- Holds the swivel axle of a powered hand's thumb on the aluminium back plate. 20 a year, dry rooms.
- Datum: a point on the axle; X toward the fingertips and Y toward the little finger, both along the plate; Z out of the palm.
- The axle rises 20° from X toward Z.
- Plate: inner face at Z 0.5, edge at Y 8.5. Clearance holes for two M2.5 screws at X 10, Y 12 and 18.
- A 16 mm friction washer bears on the post, square to the axle, 5.8 mm along it.
- Shoulder screw: 5 mm shoulder that enters 2.1 mm, then an M4 thread with a locknut on the far side. It clamps with about 500 N.
- A hardened 2.5 mm pin, 5.2 mm from the axle on the palm side, limits the swing.
- The thumb passes on up to 1 N m about the axle before it slips.

The axle leans 20° to the plate it stands on, so the part needs two accurate faces, the washer's and the foot's, at 70° to each other: 20° off square. I mill it from 6061 in two set-ups: first the profile with its bores, then the foot.

- An 8 mm radius round the axle backs the whole 16 mm washer. The body is 8.2 mm thick along the axle.
- The bore is 5.03 mm for the first 3 mm. The shoulder enters 2.1 mm, so it is guided but never bottoms, and the clamp force stays adjustable. An M4 thread follows, right through to the locknut.
- The pin's hole is 2.48 mm for a press fit. About 1.4 mm of metal is left between it and the shoulder's bore.
- An arm reaches 21 mm sideways. Its foot lies flat on 12.5 mm of the plate, over both M2.5 threads, and a step bears on the plate's edge, so side loads toward the little finger don't rest on the screws alone. Side loads the other way do.

CAD program (CadQuery, mm):

```python
"""Thumb post.

The origin is the brief's datum, but X runs along the axle: X and Z are turned 20° about Y from the brief's.
SWIVEL_AT, FORK_Z0 and POST_SCREWS are measured from the hand's wrist, along the brief's axes.
"""

import math

import cadquery as cq

ROOT_R = 1.7
FORK_Z0 = -6.5
SWIVEL_AT = (25, -31, -7)
SWIVEL_TILT = 20
SWIVEL_R = 8
SWIVEL_X1 = 5
SWIVEL_BORE = 5.03
STOP_PIN_R = 5.2
DOWEL_D = 2.5
DOWEL_PRESS = 0.02
POST_T, POST_ARM, POST_TOP, POST_FOOT_Y, POST_SCREWS = 8.2, 21, 3, 8.5, [(35, -19), (35, -13)]  # the foot's shoulder lies against the back plate's edge
SHOULDER_SEAT = 3
SHOULDER_PILOT, REAMER_ROOM = 4.8, 0.6
WASHER_T = 0.8
POST_X = SWIVEL_X1 + WASHER_T
AXLE = cq.Location(SWIVEL_AT, (0, 1, 0), -SWIVEL_TILT)

side = cq.Workplane("YZ", origin=(POST_X, 0, 0))
foot = cq.Workplane(cq.Plane(AXLE.inverse * cq.Location((0, 0, FORK_Z0))))

post = (
    side.moveTo(0, -SWIVEL_R)
    .lineTo(POST_ARM, -SWIVEL_R)
    .lineTo(POST_ARM, POST_TOP)
    .lineTo(math.sqrt(SWIVEL_R**2 - POST_TOP**2), POST_TOP)
    .threePointArc((-SWIVEL_R, 0), (0, -SWIVEL_R))
    .close()
    .extrude(POST_T)
    .edges("|X")
    .filter(lambda e: abs(e.Center().z - POST_TOP) < 0.01)
    .fillet(ROOT_R)
)
post = post.cut(
    foot.moveTo(POST_SCREWS[0][0], SWIVEL_AT[1] + POST_FOOT_Y + POST_ARM / 2)
    .rect(POST_ARM, POST_ARM)
    .extrude(-POST_ARM)  # the foot lies flat on the back plate
)
post = post.cut(foot.pushPoints(POST_SCREWS).circle(1.25).extrude(POST_ARM))  # M2.5
post = (
    post.cut(side.circle(2).extrude(POST_T))  # M4
    .cut(side.circle(SHOULDER_PILOT / 2).extrude(SHOULDER_SEAT + REAMER_ROOM))
    .cut(side.circle(SWIVEL_BORE / 2).extrude(SHOULDER_SEAT))  # guides the shoulder, which doesn't bottom
    .cut(side.moveTo(0, STOP_PIN_R).circle((DOWEL_D - DOWEL_PRESS) / 2).extrude(POST_T))
)

result = post
```
